Design the fixed part of an outrunner motor for a spraying drone. It holds the stator and both bearings, and passes thrust to the housing below.

Heights are from the housing's flat top. The stator has a 36 mm bore and an 83 mm outside, and lies from 12 to 30 mm; its windings stand out 3.5 mm at both ends. The bearings are 12 × 24 × 6 mm, at 3 to 9 mm and 27 to 33 mm. The turning bell closes the motor from above; its magnet ring is 92 mm outside and starts at 9 mm. The housing is 55 mm wide, and takes four M4 screws from below, on a 45 mm circle, through 4 mm of metal. The stator's three phase leads, 3 mm thick, go down into the housing through a grommet with an 8 mm bore, 32 mm from the motor's axis on the side toward the arm.

Peak torque is 4.8 N m, and peak thrust pulls the lower bearing upward with 142 N. The part may run 60 K warmer than the air. The bell draws cooling air, which has to get in from below. Spray is always about. Yearly need: 800.

Bearings and stator share one axis, so this is a lathe part in 6061, with the windows and screw holes milled afterwards. It is anodised with masking.

The lower bearing goes in from below, up to a shoulder at 9 mm, so thrust presses it home. Both seats are 23.99 mm, a light press. At 60 K the aluminium grows about 0.016 mm more than the steel ring and the press is gone, so retaining compound holds the rings.

The stator is bonded to a 35.96 mm boss and stands on a step at 12 mm. Peak torque puts only 4,800 / 18 / 2,036 = 0.13 MPa on that bond.

The foot is 72 mm across, widening to 88 mm under the windings, and 7 mm thick for the M4 threads. Eight windows between 5 mm spokes let air in, and the one toward the arm also passes the phase leads: it reaches from 27.5 to 38 mm from the axis, and the grommet's bore from 28 to 36 mm. The housing covers the two along the arm and most of the four diagonal ones, so the motor's temperature has to be tested.

CAD program (CadQuery, mm):

```python
"""Motor base."""

import math
import cadquery as cq

LEAD = 0.5
BASE_FOOT_D, BASE_D, BASE_T, BASE_CONE = 72, 88, 7, 5
BASE_WINDOWS, BASE_WINDOW_R, BASE_SPOKE, BASE_WINDOW_CORNER = 8, (27.5, 38), 5, 3.2  # cooling air
MOTOR_PCD = 45  # four M4
STATOR_BORE = 36
STATOR_Z = 12
BEARING_D = 24
BEARING_W = 6
BEARING_Z = (3, 27)
BEARING_SHOULDER = 21
BEARING_PRESS = 0.01
RING_TOP = 33


def polar(r, angle):
    return r * math.cos(math.radians(angle)), r * math.sin(math.radians(angle))


def base_profile():
    boss = STATOR_BORE / 2 - 0.02  # the stator is bonded on
    return [(BASE_FOOT_D / 2, 0), (BASE_D / 2, BASE_CONE), (BASE_D / 2, BASE_T), (boss + 2, BASE_T), (boss + 2, STATOR_Z), (boss, STATOR_Z), (boss, RING_TOP - LEAD), (boss - LEAD, RING_TOP)]


def bore_profile():
    seat = (BEARING_D - BEARING_PRESS) / 2
    shoulder = BEARING_SHOULDER / 2
    low, high = BEARING_Z[0] + BEARING_W, RING_TOP - BEARING_W
    return [(seat + LEAD, RING_TOP), (seat, RING_TOP - LEAD), (seat, high), (shoulder, high), (shoulder, low), (seat, low), (seat, LEAD), (seat + LEAD, 0)]


def base_window():
    inner, outer = BASE_WINDOW_R
    a_in, a_out = (180 / BASE_WINDOWS - math.degrees(math.asin(BASE_SPOKE / 2 / r)) for r in BASE_WINDOW_R)
    return (
        cq.Workplane("XY")
        .moveTo(*polar(inner, -a_in))
        .lineTo(*polar(outer, -a_out))
        .threePointArc((outer, 0), polar(outer, a_out))
        .lineTo(*polar(inner, a_in))
        .threePointArc((inner, 0), polar(inner, -a_in))
        .close()
        .extrude(BASE_T)
        .edges("|Z")
        .fillet(BASE_WINDOW_CORNER)
    )


part = (
    cq.Workplane("XZ")
    .polyline([*base_profile(), *bore_profile()])
    .close()
    .revolve(360, (0, 0, 0), (0, 1, 0))
)

window = base_window()
for k in range(BASE_WINDOWS):
    part = part.cut(window.rotate((0, 0, 0), (0, 0, 1), 360 * k / BASE_WINDOWS))

motor_holes = (
    cq.Workplane("XY")
    .polarArray(MOTOR_PCD / 2, 45, 360, 4)
    .circle(4 / 2)
    .extrude(BASE_T)
)
part = part.cut(motor_holes)

result = part
```
